- Upper deck of a robot's second arm: ties the screw nut's housing to the rear posts and carries the lift motor.
- Datum: elbow axis; x runs to the tail.
- Nut, x -125: 48 mm ring passes through, six M4 on a 56 mm circle, first at 30°. The housing below centres it.
- Posts below: M5 threads at x 36, y ±36.5, which take the studs of the posts above through the plate. Two more posts above: M5 studs at x -61, y ±28.
- Lift motor: 40 mm square, hangs at x 43, slid in from the tail; mounting screws M4 at x 31 and 55, y ±26.
- A second 40 mm motor with side plugs passes up at x -60.
- A 12 mm cable core drops at x 6, y -35.5.
- Guard pillars, M4: x -46, y ±27.5; x 11, y 27.5; x -13, y -27.5.
- Cover: leaves 35 mm radius round the nut, 48 mm round x 26.
- Peak loads: 270 N along the shaft at the nut, 46 N belt pull. 500 a year.

All interfaces lie in one plane, so this is a flat plate: 6 mm 6061-T6, outline cut by laser, seat and holes made on the mill in one set-up. Six millimetres gives the M4 and M5 screws full threads without nuts.

The nut's hole is 48.04 mm, a free fit. The housing already centres the ring, and a second tight seat would fight it.

A 65 x 43 mm window passes the second motor with its plugs and leaves a 12 mm rail each side for the front posts. The tail is a fork 43 mm wide and open at the rear, so the lift motor slides in with its belt pulley on. A scallop of 9 mm radius clears the cable core by 3 mm. The nose has a 33.5 mm radius, inside the cover.

The part in CadQuery (millimetres):

```python
"""Upper plate."""

import math
import cadquery as cq

LEAD_IN = 0.5
FIT = 0.02
CLEARANCE = {4: 4.5, 5: 5.5}  # ISO 273 medium


def polar(radius, angle, centre=(0, 0)):
    return centre[0] + radius * math.cos(math.radians(angle)), centre[1] + radius * math.sin(math.radians(angle))


def ring(d, count, first=0, centre=(0, 0)):
    return [polar(d / 2, first + k * 360 / count, centre) for k in range(count)]


def both_sides(*points):
    return [(x, side * y) for x, y in points for side in (1, -1)]


LINK_2 = 125
NOSE = (-LINK_2, 0)
CORE_DROP = (6, -35.5)
NUT_RING_D = 48
NUT_CIRCLE = 56
BELT_PITCH = 3
LIFT_BELT_TEETH, LIFT_PULLEY_TEETH = 156, 44  # both pulleys are alike

LIFT_X = (LIFT_BELT_TEETH - LIFT_PULLEY_TEETH) * BELT_PITCH / 2 - LINK_2
MOTOR_SLOTS = both_sides((-12, 26), (12, 26))
REAR_POSTS = both_sides((36, 36.5))
FRONT_POSTS = both_sides((-61, 28))
UPPER_T = 6
UPPER_NOSE_R, UPPER_R, UPPER_WINDOW, UPPER_WINDOW_X, UPPER_FORK = 33.5, 5.5, (65, 43), -50.5, (LIFT_X - 23, 43)  # the roll motor and its leads pass the window
UPPER_SIDE = [(-LINK_2, UPPER_NOSE_R), (14, UPPER_NOSE_R), (24, 42), (44, 42), (62, 30)]
UPPER_SCALLOP_R = 9  # the harness passes here
UPPER_SEAT_D = NUT_RING_D + 2 * FIT
UPPER_NUT_HOLES = ring(NUT_CIRCLE, 6, 30, NOSE)
UPPER_MOTOR_TAPS = [(LIFT_X + x, y) for x, y in MOTOR_SLOTS]
BELT_GUARD_HOLES = both_sides((-46, 27.5)) + [(11, 27.5), (-13, -27.5)]

fork = (
    cq.Workplane("XY")
    .center(UPPER_FORK[0] + 30, 0)
    .rect(60, UPPER_FORK[1])
    .extrude(UPPER_T)
    .edges("|Z")
    .fillet(UPPER_R)
)
window = (
    cq.Workplane("XY")
    .center(UPPER_WINDOW_X, 0)
    .rect(*UPPER_WINDOW)
    .extrude(UPPER_T)
    .edges("|Z")
    .fillet(UPPER_R)
)

plate = (
    cq.Workplane("XY")
    .polyline([(x, -y) for x, y in UPPER_SIDE] + UPPER_SIDE[::-1])
    .threePointArc((-LINK_2 - UPPER_NOSE_R, 0), (-LINK_2, -UPPER_NOSE_R))
    .close()
    .extrude(UPPER_T)
    .edges("|Z")
    .filter(lambda e: -100 < e.Center().x < 50)
    .fillet(UPPER_R)
    .cut(fork)
    .cut(window)
)

result = (
    plate.faces(">Z")
    .workplane(origin=(0, 0, 0))
    .pushPoints([CORE_DROP])
    .hole(2 * UPPER_SCALLOP_R)
    # A bored H7 seat with its lead-in.
    .pushPoints([NOSE])
    .cskHole(UPPER_SEAT_D, UPPER_SEAT_D + 2 * LEAD_IN, 90)
    .pushPoints(UPPER_NUT_HOLES)
    .hole(CLEARANCE[4])
    .pushPoints(REAR_POSTS)
    .hole(CLEARANCE[5])
    .pushPoints(FRONT_POSTS)
    .hole(5)
    .pushPoints(UPPER_MOTOR_TAPS + BELT_GUARD_HOLES)
    .hole(4)
)
```
